- Racking screw of a withdrawable circuit breaker. A removable crank turns it, and it moves a captive nut 50 mm. Clockwise must rack in, which drives the nut rearward. The screw must hold any position without a brake.
- Datum: y rearward from the cradle's front edge.
- Front bearing: 15 mm hole in a plate at y 25 to 28. It takes the thrust when racking out.
- Rear bearing: bush of 10 bore from y 151.5, rear flange face at y 161.5. It takes the thrust when racking in.
- Nut: Tr14 x 3, 26 long; its front face travels between y 124 and 74.
- Crank: 8 mm square socket, 12 deep, coming through an 18 mm tube that ends at y 19.
- The screw is fitted from the front, through plate, nut and bush.
- Torque 7 N m (100 N on 70 mm); thrust about 4 kN at worst.
- Greased, indoors. 3,000 a year.

Seen from the crank, a left-hand thread drives the nut away when turned clockwise, so the thread is Tr14 x 3 left. Its lead angle is atan(3/(π x 12.5)) = 4.4°, below the 5.7° friction angle at μ = 0.1, so the screw holds itself.

It is turned from C45, 174 long. Behind a 22 mm collar the fits step down: 14.9 for the front journal, 14 for the thread, 9.95 for the bush, then M8. So it passes through every neighbour from the front. The collar takes the thrust when racking out. A washer and locknut on the M8 end take it when racking in, with 0.1 mm of play at the flange.

A 10.2 neck before the thread lets the tool run out below its 10.5 root. The neck before the M8 is 6.2: 4 kN on 30 mm² is 133 MPa. The 7.85 square sees 7 N m/101 mm³ = 70 MPa. It is induction hardened against wear from the crank.

CAD program (FreeCAD, mm):

```python
"""Lead screw."""

import math
import FreeCAD as App
import Part
from FreeCAD import Vector

CROSSBEAM_Y = 25
SCREW_D = 14
SCREW_PITCH = 3
CREST_GAP, THREAD_TIP = 0.25, 1.05  # Tr14x3 to ISO 2904: the room at the crests, and the root's width with backlash
SCREW_BEARING_Y = (150, 160)
THRUST_Y = 161.6
SCREW_THREAD_Y, SQUARE, SQUARE_END = (70, SCREW_BEARING_Y[0] - 0.5), 8, 16


def shaft(start, *steps, lead=0.5):
    """A turned body from (diameter, end) steps, chamfered at both ends."""
    corners, at = [], start
    for d, end in steps:
        corners += [(at, d / 2), (end, d / 2)]
        at = end
    corners[:1] = [(start, steps[0][0] / 2 - lead), (start + lead, steps[0][0] / 2)]
    corners[-1:] = [(at - lead, steps[-1][0] / 2), (at, steps[-1][0] / 2 - lead)]
    points = [Vector(0, y, r) for y, r in [(start, 0), *corners, (at, 0), (start, 0)]]
    return Part.Face(Part.makePolygon(points)).revolve(Vector(0, 0, 0), Vector(0, 1, 0), 360)


def thread_groove(body, root_d, mouth_d, start, end):
    """Cuts a left-handed trapezoidal groove along y; at start its middle lies toward +x."""
    tip = THREAD_TIP / 2
    mouth = tip + (mouth_d - root_d) / 2 * math.tan(math.radians(15))
    section = Part.makePolygon([
        Vector(root_d / 2, -tip, 0),
        Vector(mouth_d / 2, -mouth, 0),
        Vector(mouth_d / 2, mouth, 0),
        Vector(root_d / 2, tip, 0),
        Vector(root_d / 2, -tip, 0),
    ])
    helix = Part.makeHelix(SCREW_PITCH, SCREW_PITCH, root_d / 2, 0, True)
    helix.rotate(Vector(0, 0, 0), Vector(1, 0, 0), -90)
    pipe = Part.BRepOffsetAPI.MakePipeShell(helix)
    pipe.setBiNormalMode(Vector(0, 1, 0))
    pipe.add(section)
    pipe.build()
    pipe.makeSolid()
    turn = pipe.shape()
    for k in range(math.ceil((end - start) / SCREW_PITCH)):
        body = body.cut([turn.translated(Vector(0, start + k * SCREW_PITCH, 0))], 1e-5)
    return body


def lead_screw_blank():
    start, end = SCREW_THREAD_Y
    return shaft(2, (10.5, CROSSBEAM_Y - 4), (22, CROSSBEAM_Y), (SCREW_D + 0.9, CROSSBEAM_Y + 10), (SCREW_D, start - 6), (10.2, start), (SCREW_D, end), (9.95, THRUST_Y), (6.2, THRUST_Y + 2.5), (8, THRUST_Y + 14))


screw = lead_screw_blank()

side, length = SQUARE - 0.15, SQUARE_END - 2
around_square = Part.makeCylinder(14 / 2, length, Vector(0, 2, 0), Vector(0, 1, 0))
around_square = around_square.cut(Part.makeBox(side, length, side, Vector(-side / 2, 2, -side / 2)))
screw = screw.cut(around_square)

screw = thread_groove(screw, SCREW_D - SCREW_PITCH - 2 * CREST_GAP, SCREW_D + 0.4, SCREW_THREAD_Y[0] - SCREW_PITCH, SCREW_THREAD_Y[1] + SCREW_PITCH / 2)

result = screw
Part.show(result)
```
